Rear end of a stepper motor; holds its bearing and electronics housing. Distances run backwards from the core.

- Core: 56.6 square with grooved corners, honed bore 32.16 on six poles, one of them at 3 o'clock. Four M3 screws at (24.5, 15.8), seen from the front, and each quarter turn, 8.7 in.
- Bearing 22 × 7, from 0.4 inside the core to 6.6; spring washer and shim behind it to 8.3. Rotor air gap 0.08.
- Winding and ring board: from radius 17.1 out to 25.4, back to 7.8; wire ends in line with the poles, out to 23.4, back to 8.4.
- Motor plug: 9.7 wide, 17.1 to 23.8 above the axis, passing rearwards.
- Housing face at 19.4: 25 mm centring bore, four M4 screws on a 35 square, 7 in; 1 mm foam gasket, squeezed by a third.
- The 8 mm shaft passes through; a 19 mm disc on it turns from 21.2.
- Loads: 12 N radial; in a drop 300 N rearwards, and a 0.75 kg housing, centred 25 behind its face, at 100 g.
- Hot, IP54. 10,000 a year.

With a 0.08 mm air gap, the bearing must be true to the core's bore. So the pocket, 22 across and 8.3 deep, is turned in one setting with a 32.13 spigot that enters the bore by 2 mm. The spigot is the tips of six ribs on the bearing boss; a full ring would make a 5 mm wall round the pocket instead of 3.

Die-cast aluminium suits the volume and keeps its screws tight when warm. A 2.2 mm diaphragm backs the shim. Behind it a 20.5 mm recess gives the turning disc 0.7 all round, inside a 24.97 pilot for the housing.

In the drop, 736 N acts about 25 mm behind the joint and pulls some 225 N on each far M4 screw. Bosses 10.9 deep give these 8.2 of thread. The housing seats on a 46 mm square land, and the rebate round it is 0.65 deep, which squeezes the gasket by 35%. A 12 × 8.6 window passes the plug.

The room for the winding has a mouth of radius 26, because its cast wall leans in by 0.3 on the way to 7.8 back. From a mouth of 25.7 it would come in to radius 25.4 there, which is the winding's own size and leaves no clearance. A mouth of 26 gives 0.3 all round, and leaves 1.7 of wall beside the M3 threads.

CAD program (FreeCAD, mm):

```python
"""Rear shield. z = 0 is the core's rear face, +z points forwards and +y up. Names that end in _X are places along the shaft, counted forwards from the motor's front face."""

import math
import FreeCAD as App
import Part
from FreeCAD import Vector

FLANGE_W = 57
FRONT_L, CORE_L, REAR_L = 8.6, 56, 19.4
CORE_W = 56.6
GROOVE_WALL, GROOVE_R, SHOULDER_R = 18.9, 4.6, 3.2  # corner grooves; they clear the head of an M5 cap screw by 0.3
REAR_FLANGE_T, REAR_FLANGE_R = 5.9, 2
REAR_DRAFT = 0.6
CORE_FRONT_X = -FRONT_L
CORE_REAR_X = CORE_FRONT_X - CORE_L
SHEET = 0.5
POLES = 6
SHOE_R = 18.2
TIE_AT = (24.5, 15.8)
ROTOR_D = 32
AIR_GAP = 0.08
BORE_D = ROTOR_D + 2 * AIR_GAP
STACKS = 3
HALF_SHEETS = 15
MAGNET_T = 1.5
STACK_L = 2 * HALF_SHEETS * SHEET + MAGNET_T
ROTOR_L = STACKS * STACK_L
SEAT_INSET, SEAT_SPARE = 2.5, (0.6, 0.3)  # the shaft's seat for the rotor starts this far inside the core, and is longer than the rotor by this much at the front and rear
SEAT_FRONT_X = CORE_FRONT_X - SEAT_INSET
ROTOR_FRONT_X = SEAT_FRONT_X - SEAT_SPARE[0]
ROTOR_REAR_X = ROTOR_FRONT_X - ROTOR_L
SEAT_REAR_X = ROTOR_REAR_X - SEAT_SPARE[1]
SPACER_L = 2.7
BEARING_D = 22
BEARING_W = 7
REAR_BEARING_X = SEAT_REAR_X - SPACER_L - BEARING_W
WAVE_H = 1.2
SHIM_T = 0.5
SHIM_X = REAR_BEARING_X - WAVE_H - SHIM_T
STOCK, GATE_STOCK = 0.4, 0.6  # left on cast faces for machining; more on the face that takes the gate
FIT = 0.03  # comes off each spigot
LEAD_IN, CAST_R, ROOT_R = 0.3, 0.8, 0.5
ROOM_R = 26  # at the mouth; the wall leans in, and still clears the winding by 0.3 at 7.8 back
REAR_WEB = 2.6
CORE_DRAFT = 2
BOSS_D, RIB_W, SPIGOT_H, SPIGOT_RELIEF = 28, 6, 2, 0.3
DIAPHRAGM_T, DIAPHRAGM_HOLE = 2.2, 14
PILOT_D, PILOT_H, PILOT_BORE = 25, 2.6, 20.5
JOINT_SQUARE = 35
JOINT_BOSS_D = 7.5
JOINT_BOSS_H = 10.9
JOINT_FACE, JOINT_FACE_R = 46, 4  # the housing is drawn against this square, metal to metal; the gasket lies round it
SOCKET_WINDOW_AT = 20.2
SOCKET_WINDOW = (12, 8.6)
TIE_THREAD, JOINT_THREAD = 9.8, 8.2
GASKET_GAP = 0.65
THREADS = {2.5: (0.45, 2.05), 3: (0.5, 2.5), 4: (0.7, 3.3)}
DRILL_POINT = 140


def lean(length, degrees):
    return length * math.tan(math.radians(degrees))


def grid(x, y):
    return [(x, y), (-x, y), (-x, -y), (x, -y)]


def drill_depth(thread, length):
    """Depth of the full diameter under a tapped hole."""
    return length + 2 * THREADS[thread][0]


TIE_HOLES = [(TIE_AT[0], TIE_AT[1]), (-TIE_AT[1], TIE_AT[0]), (-TIE_AT[0], -TIE_AT[1]), (TIE_AT[1], -TIE_AT[0])]
JOINT_HOLES = grid(JOINT_SQUARE / 2, JOINT_SQUARE / 2)


def turned(*points):
    """A body of revolution about z through (radius, z) points."""
    corners = [Vector(r, 0, z) for r, z in points]
    profile = Part.Face(Part.makePolygon(corners + corners[:1]))
    return profile.revolve(Vector(0, 0, 0), Vector(0, 0, 1), 360)


def from_rear(shape, x, y, z):
    """The shape turned over to face the rear, with its origin at the given point."""
    return shape.rotated(Vector(0, 0, 0), Vector(1, 0, 0), 180).translated(Vector(x, y, z))


def rounded(*corners):
    """A closed outline with square corners, through (x, y, corner radius) points."""
    points = [Vector(x, y, 0) for x, y, r in corners]
    arcs = []
    for i, p in enumerate(points):
        r = corners[i][2]
        u = (points[i - 1] - p).normalize()
        v = (points[(i + 1) % len(points)] - p).normalize()
        arcs.append((p + u * r, p + (u + v) * (r * (1 - math.sqrt(0.5))), p + v * r))
    edges = []
    for i, arc in enumerate(arcs):
        edges.append(Part.LineSegment(arcs[i - 1][2], arc[0]).toShape())
        edges.append(Part.Arc(*arc).toShape())
    return Part.Wire(edges)


def rounded_rectangle(width, height, radius):
    return rounded(*[(x, y, radius) for x, y in grid(width / 2, height / 2)])


def drafted(outline, amount, angle, z=0.0):
    """The outline, laid at height z and extruded up or down, with its sides leaning in by the draft angle. outline(grow) gives the wire, offset outwards by grow."""
    start = outline(0).translated(Vector(0, 0, z))
    end = outline(-lean(abs(amount), angle)).translated(Vector(0, 0, z + amount))
    return Part.makeLoft([start, end], True, True)


def tapped_hole(thread, length):
    """A blind tapped hole down from z = 0, with its lead-in and drill point."""
    r, core, deep = thread / 2, THREADS[thread][1] / 2, drill_depth(thread, length)
    return turned((0, 0), (r + 0.2, 0), (r, -0.2), (r, -length), (core, -length), (core, -deep), (0, -deep - lean(core, 90 - DRILL_POINT / 2)))


def core_outline(grow=0.0):
    """The square with four grooved corners that the stator and both shields share."""
    half, wall = CORE_W / 2 + grow, GROOVE_WALL + grow
    shoulder, groove = SHOULDER_R + grow, GROOVE_R - grow
    return rounded((half, -wall, shoulder), (half, wall, shoulder), (wall, wall, groove),
                   (wall, half, shoulder), (-wall, half, shoulder), (-wall, wall, groove),
                   (-half, wall, shoulder), (-half, -wall, shoulder), (-wall, -wall, groove),
                   (-wall, -half, shoulder), (wall, -half, shoulder), (wall, -wall, groove))


def boss_outline(grow, corner_r, root_r):
    """A round boss with six ribs; corner_r rounds the ribs' ends, and root_r the corners between rib and boss."""
    half, end, hub = RIB_W / 2 + grow, BORE_D / 2 + STOCK + grow, BOSS_D / 2 + grow
    up = Vector(0, 1, 0)
    a = Vector(math.sqrt((end - corner_r) ** 2 - (half - corner_r) ** 2), half - corner_r, 0)
    b = Vector(math.sqrt((hub + root_r) ** 2 - (half + root_r) ** 2), half + root_r, 0)
    to_a, to_b = a * (1 / a.Length), b * (1 / b.Length)
    a1, a2, a3 = to_a * end, a + (to_a + up).normalize() * corner_r, a + up * corner_r
    b1, b2, b3 = b - up * root_r, b - (to_b + up).normalize() * root_r, to_b * hub

    def low(p):
        return Vector(p.x, -p.y, 0)

    step = 360 / POLES
    middle = math.radians(step / 2)
    next_rib = App.Rotation(Vector(0, 0, 1), step).multVec(low(b3))
    rib = [
        Part.Arc(low(b3), low(b2), low(b1)).toShape(),
        Part.LineSegment(low(b1), low(a3)).toShape(),
        Part.Arc(low(a3), low(a2), low(a1)).toShape(),
        Part.Arc(low(a1), Vector(end, 0, 0), a1).toShape(),
        Part.Arc(a1, a2, a3).toShape(),
        Part.LineSegment(a3, b1).toShape(),
        Part.Arc(b1, b2, b3).toShape(),
        Part.Arc(b3, Vector(hub * math.cos(middle), hub * math.sin(middle), 0), next_rib).toShape(),
    ]
    return Part.Wire([edge.rotated(Vector(0, 0, 0), Vector(0, 0, 1), i * step) for i in range(POLES) for edge in rib])


def bearing_boss(height):
    """Stands on z = 0. Its six ribs reach the stator's poles and are turned to a spigot."""
    grow = lean(height, CORE_DRAFT)
    return drafted(lambda g: boss_outline(grow + g, 1 + g, 1 - g), height, CORE_DRAFT)


def boss_root(shield, floor):
    level = [e for e in shield.Edges if abs(e.BoundBox.ZMin - floor) < 0.01 and abs(e.BoundBox.ZMax - floor) < 0.01]
    return [e for e in level if all(math.hypot(v.X, v.Y) < SHOE_R for v in e.Vertexes)]


def cored_hole(diameter, depth, floor_r=0.0):
    """A tapered hole down from z = 0."""
    hole = Part.makeCone(diameter / 2 - lean(depth, CORE_DRAFT), diameter / 2, depth, Vector(0, 0, -depth))
    if floor_r:
        hole = hole.makeFillet(floor_r, [e for e in hole.Edges if e.CenterOfMass.z < -depth + 0.01])
    return hole


def shield_body(length, flange_t, flange_r, angle):
    """The outside of a shield as cast, with stock on both ends: a square flange, and the grooved body that narrows from it to the stator at z = 0."""
    grow, start = lean(GATE_STOCK, angle), -length - GATE_STOCK

    def flange(g):
        width = FLANGE_W + 2 * (grow + g)
        return rounded_rectangle(width, width, flange_r + grow + g)

    def core(g):
        return core_outline((FLANGE_W - CORE_W) / 2 + grow + g)

    body = drafted(flange, GATE_STOCK + flange_t, angle, start)
    return body.fuse(drafted(core, STOCK - start, angle, start)).removeSplitter()


def stator_seat(depth):
    """What the lathe takes from a shield's inner side: the joint face at z = 0, the spigot above it, and a bearing pocket of that depth."""
    spigot, pocket = (BORE_D - FIT) / 2, BEARING_D / 2
    return turned((0, -depth), (pocket, -depth), (pocket, SPIGOT_H - LEAD_IN), (pocket + LEAD_IN, SPIGOT_H), (spigot - LEAD_IN, SPIGOT_H), (spigot, SPIGOT_H - LEAD_IN),
                  (spigot, -SPIGOT_RELIEF), (SHOE_R, -SPIGOT_RELIEF), (SHOE_R, 0), (FLANGE_W, 0), (FLANGE_W, 5), (0, 5))


def spigot_face(diameter, height):
    """What the lathe takes from a shield's outer side: the face at z = 0, round a spigot."""
    r = diameter / 2
    return turned((0, height), (r - LEAD_IN, height), (r, height - LEAD_IN), (r, 0), (FLANGE_W, 0), (FLANGE_W, height + 2), (0, height + 2))


REAR_POCKET = CORE_REAR_X - SHIM_X


def rear_shield_casting():
    """z = 0 is the face toward the stator, and the housing's seat lies below it."""
    tip, floor, back = SPIGOT_H + STOCK, REAR_WEB - REAR_L, -REAR_L - PILOT_H - STOCK
    casting = shield_body(REAR_L, REAR_FLANGE_T, REAR_FLANGE_R, REAR_DRAFT)

    pilot_r, pilot_h = PILOT_D / 2 + GATE_STOCK, PILOT_H + STOCK - GATE_STOCK
    pilot = Part.makeCone(pilot_r, pilot_r - lean(pilot_h, 5), pilot_h, Vector(0, 0, -REAR_L - GATE_STOCK), Vector(0, 0, -1))
    casting = casting.fuse(pilot).removeSplitter()

    room = cored_hole(2 * ROOM_R, STOCK - floor, ROOT_R)  # room for the end turns and the terminal board
    casting = casting.cut(room.translated(Vector(0, 0, STOCK)))

    casting = casting.fuse(bearing_boss(tip - floor).translated(Vector(0, 0, floor))).removeSplitter()
    casting = casting.makeFillet(ROOT_R, boss_root(casting, floor))

    boss_r, boss_h = JOINT_BOSS_D / 2, JOINT_BOSS_H - REAR_WEB
    bosses = [Part.makeCone(boss_r, boss_r - lean(boss_h, CORE_DRAFT), boss_h, Vector(x, y, floor)) for x, y in JOINT_HOLES]
    casting = casting.multiFuse(bosses).removeSplitter()

    casting = casting.cut(cored_hole(BEARING_D - 1.5 * STOCK, tip + REAR_POCKET - STOCK).translated(Vector(0, 0, tip)))
    casting = casting.cut(cored_hole(DIAPHRAGM_HOLE, REAR_L).translated(Vector(0, 0, tip)))
    casting = casting.cut(from_rear(cored_hole(PILOT_BORE, -back - REAR_POCKET - DIAPHRAGM_T, CAST_R), 0, 0, back))

    window = drafted(lambda g: rounded_rectangle(SOCKET_WINDOW[0] + 2 * g, SOCKET_WINDOW[1] + 2 * g, 1.5 + g),
                     -ROOT_R - REAR_WEB - GATE_STOCK, CORE_DRAFT, floor + ROOT_R)
    return casting.cut(window.translated(Vector(0, SOCKET_WINDOW_AT, 0))).removeSplitter()


shield = rear_shield_casting()
shield = shield.cut(stator_seat(REAR_POCKET))
shield = shield.cut(Part.makeCylinder(DIAPHRAGM_HOLE / 2, REAR_L, Vector(0, 0, -REAR_L)))
for x, y in TIE_HOLES:
    shield = shield.cut(tapped_hole(3, TIE_THREAD).translated(Vector(x, y, 0)))
shield = shield.cut(from_rear(spigot_face(PILOT_D - FIT, PILOT_H), 0, 0, -REAR_L))
for x, y in JOINT_HOLES:
    shield = shield.cut(from_rear(tapped_hole(4, JOINT_THREAD), x, y, -REAR_L))

# rebate for the gasket
rebate = Part.makeBox(2 * FLANGE_W, 2 * FLANGE_W, GASKET_GAP, Vector(-FLANGE_W, -FLANGE_W, -REAR_L))
joint_face = Part.Face(rounded_rectangle(JOINT_FACE, JOINT_FACE, JOINT_FACE_R)).extrude(Vector(0, 0, GASKET_GAP))
rebate = rebate.cut(joint_face.translated(Vector(0, 0, -REAR_L)))
shield = shield.cut(rebate)

result = shield.removeSplitter()
Part.show(result)
```
